- Two crossed pairs of links, one on each side, hang a level arm from a lift frame. This is the link nearer the middle in each pair; 500 are needed a year.
- Its upper end turns on a fixed pivot, its lower end on a slider on the arm. The slider lies 16 mm below and 106.8 mm across from the fixed pivot with the arm up, and 80 mm below and 72.6 mm across with it down.
- Both end pivots are 4.97 mm shoulders, with 4.2 mm between the block's face and the head.
- The crossing link runs against the outer side and turns on a shoulder screw at mid-length. This screw's M4 thread is 4 mm long and must be held here.
- Estimated load, arm up: 27 N straight down at the lower pivot, 53 mm across from mid-length, and a 100 N pull in the upper half.
- Dry indoor air, 4 to 40 °C.

Both end positions give the same pivot distance: the root of 16² + 106.8² is 108 mm, and so is that of 80² + 72.6². The middle pivot sits exactly halfway, which keeps the arm level.

The link is a flat bar with round ends, laser-cut from 4 mm mild steel and nickel-plated against rust. Steel gives the short M4 thread a sound hold, and a flat outline needs no tool.

At 4 mm thick it has 0.2 mm of play under the pivot heads, so it turns without being clamped. The end holes are 5 mm, reamed for 0.03 mm of play, because slack here becomes slack in the arm.

The 11 mm width leaves 3 mm of steel beside each end hole. The middle is loaded most: 27 x 53 / 77 = 19 N/mm² in bending, plus 100 / 28 = 4 N/mm² in tension, about a tenth of the steel's yield strength.

The model, in build123d:

```python
"""Inner link."""

from build123d import *

LINK = 108
LINK_W = 11
LINK_T = 4
X, Y, Z = Vector(1, 0, 0), Vector(0, 1, 0), Vector(0, 0, 1)
CUT = Mode.SUBTRACT


def slot(a, b, width):
    with BuildSketch() as sketch:
        SlotCenterPoint((Vector(a) + Vector(b)) / 2, b, width)
    return sketch.sketch


def slab(axis, outline, start, end, mode=Mode.ADD):
    """Extrudes an outline along X (it lies in y, z), Y (x, z) or Z (x, y)."""
    plane = Plane.YZ if axis is X else Plane.XZ if axis is Y else Plane.XY
    extrude(Pos(axis * min(start, end)) * (plane * outline), amount=abs(end - start), dir=axis, mode=mode)


def rod(d, point, way, length, mode=Mode.ADD):
    add(Solid.make_cylinder(d / 2, length, Plane(point, z_dir=way)), mode=mode)


def hole(d, point, way, depth):
    rod(d, point, way, depth, CUT)


middle = 4

with BuildPart() as link:
    slab(Z, slot((-LINK / 2, 0), (LINK / 2, 0), LINK_W), -LINK_T / 2, LINK_T / 2)
    for x, d in ((-LINK / 2, 5), (0, middle), (LINK / 2, 5)):
        hole(d, (x, 0, -LINK_T / 2), Z, LINK_T)

result = link.part
```
